A robot's white upper arm hangs close beside its torso. A black strip on the arm's inner side should take the rubs and knocks in place of the paint.

Datum: the middle of the arm's inner flank; heights are below the shoulder axis.

- The arm's sleeve is 75 mm wide across the robot and 70 deep, with corners of 29 mm radius. It is painted nylon, and has no holes here.
- The torso's flank is 12.5 mm away. Keep at least 3 mm from it.
- The shoulder's cap comes down to 61 mm below the axis, and the sleeve ends at 174.5 mm on this side. Between 62 and 185 mm the strip may cover any length.
- At 210 mm the elbow turns. Its moving cover is a ball of 45 mm radius, centred 35.5 mm inside the flank; stay 2 mm clear.
- Guests will touch it, so no sharp edges along its length.
- 60 a year.

The sleeve is flat over only 12 mm and then curves away, so the strip's back has to be shaped to it. Printed in PA12, the same nylon as the sleeve, it gets that hollow back directly and is glued on wherever it meets the sleeve, with 0.2 mm allowed for the adhesive. No screw then breaks the sleeve.

It is 30 mm wide and stands 7.5 mm out from the flank. That leaves 5 mm to the torso, and makes the strip touch before the sleeve's paint if the arm is pressed inward. It guards the sleeve alone: the shoulder's cap and the elbow's cover, which are painted white too, stand 2 mm further out than the strip. Their paint can still touch first, so the strip as drawn does only part of its job. It must stand 9.5 mm out from the flank: that is level with both, and leaves just the 3 mm to the torso, which is widest beside the strip and so meets it first. Its long edges are rounded at 9 mm.

It runs from 62 to 183 mm below the shoulder. At the lower end its back is hollowed for the turning elbow, while the tip stays blunt; a feathered edge there would chip. Sanding and black gloss paint finish it.

CAD program (build123d, mm):

```python
"""Arm strip. The black rubbing strip on the sleeve's inner side.

z = 0 is the shoulder axis, and z points up; x points away from the torso, and the sleeve's inner flank is at x = -35.5.
"""

from build123d import *

GLUE = 0.2
UPPER_ARM = 210
SLEEVE_SIZE = (75, 70)
SLEEVE_X = 2
SLEEVE_CORNER = 29
ELBOW_R = 45
STRIP_TOP, STRIP_END = -62, -183  # its lower end is blunt
OUT = (1, 0, 0)


def sleeve_section(grow=0):
    with BuildSketch() as section:
        with Locations((SLEEVE_X, 0)):
            RectangleRounded(SLEEVE_SIZE[0] + 2 * grow, SLEEVE_SIZE[1] + 2 * grow, SLEEVE_CORNER + grow)
    return section.sketch


def elbow_room():
    """What the upper arm's covers leave free round the elbow."""
    with BuildPart() as room:
        with BuildSketch(Plane.XY.offset(-UPPER_ARM)):
            Ellipse(ELBOW_R + 2.5, ELBOW_R + 6)
            split(bisect_by=Plane.XZ)
        revolve(axis=Axis((0, 0, -UPPER_ARM), OUT))
    return room.part


inner = SLEEVE_X - SLEEVE_SIZE[0] / 2
with BuildPart() as strip:
    with BuildSketch(Plane.XY.offset(STRIP_TOP)):
        with Locations((inner + 4, 0)):
            RectangleRounded(23, 30, 9)
        add(sleeve_section(GLUE), mode=Mode.SUBTRACT)
    extrude(amount=STRIP_END - STRIP_TOP)
    add(elbow_room(), mode=Mode.SUBTRACT)

result = strip.part
```
